If a robot's first axis overruns, this part, carried on the turning shoulder, hits a soft steel pin in the base and bends it.

Radii are from the turning axis; heights are from the foot of the boss that carries the part.

1. The boss has a vertical slot 14 wide, with its floor at radius 116 and its full width up to height 37. Two M6 threads lie in the floor at heights 8 and 26.
2. The pin is 25 across, stands at radius 128.5 and ends 4 below the boss.
3. The blow comes from either side and reaches 24 kN. The pin leans away as it bends, so the force moves to the part's lower edge.
4. The base's highest edge, right beside the part's path, lies 20 below the boss.
5. The pin is the piece to be renewed, not this one.
6. 300 a year.

A plain bar does this job: drawn C45 flat, sawn to 54 long, drilled and painted. Its drawn width of 14 fits the slot without milling, and the slot's walls take the side force. The sides are masked where they sit in the slot, since paint would make them too wide for it.

It reaches 25 out from the slot's floor, to radius 141, which covers the pin's full width. It hangs 18 below the boss. That overlaps the pin by 14 and passes 2 above the base.

At the lower edge, 24 kN × 18 mm = 432 N m. The section is 25 wide and 14 thick, with a modulus of 817 mm³, so the surface sees 529 MPa. That is about the yield of cold-drawn C45. The fully plastic section would need only 353 MPa, so the bar holds while the pin bends, but it should be inspected when the pin is changed.

The M6 heads sink 5 deep into counterbores. The screws only hold the bar in its slot.

The model, in FreeCAD:

```python
"""Stop dog. x runs up from its lower end, 18 below the boss's foot; z runs outward from the slot's floor, at radius 116."""

import FreeCAD as App
import Part
from FreeCAD import Vector

CLEAR = {3: 3.4, 4: 4.5, 5: 5.5, 6: 6.6, 8: 9, 10: 11, 12: 13.5, 16: 18}
DOG = (54, 14, 25)
DOG_SCREWS = (26, 44)

dog = Part.makeBox(*DOG, Vector(0, -DOG[1] / 2, 0))
heads = [Part.makeCylinder(10.5 / 2, 5, Vector(x, 0, DOG[2] - 5)) for x in DOG_SCREWS]
screws = [Part.makeCylinder(CLEAR[6] / 2, DOG[2], Vector(x, 0, 0)) for x in DOG_SCREWS]
for tool in heads + screws:
    dog = dog.cut(tool)

result = dog
Part.show(result)
```
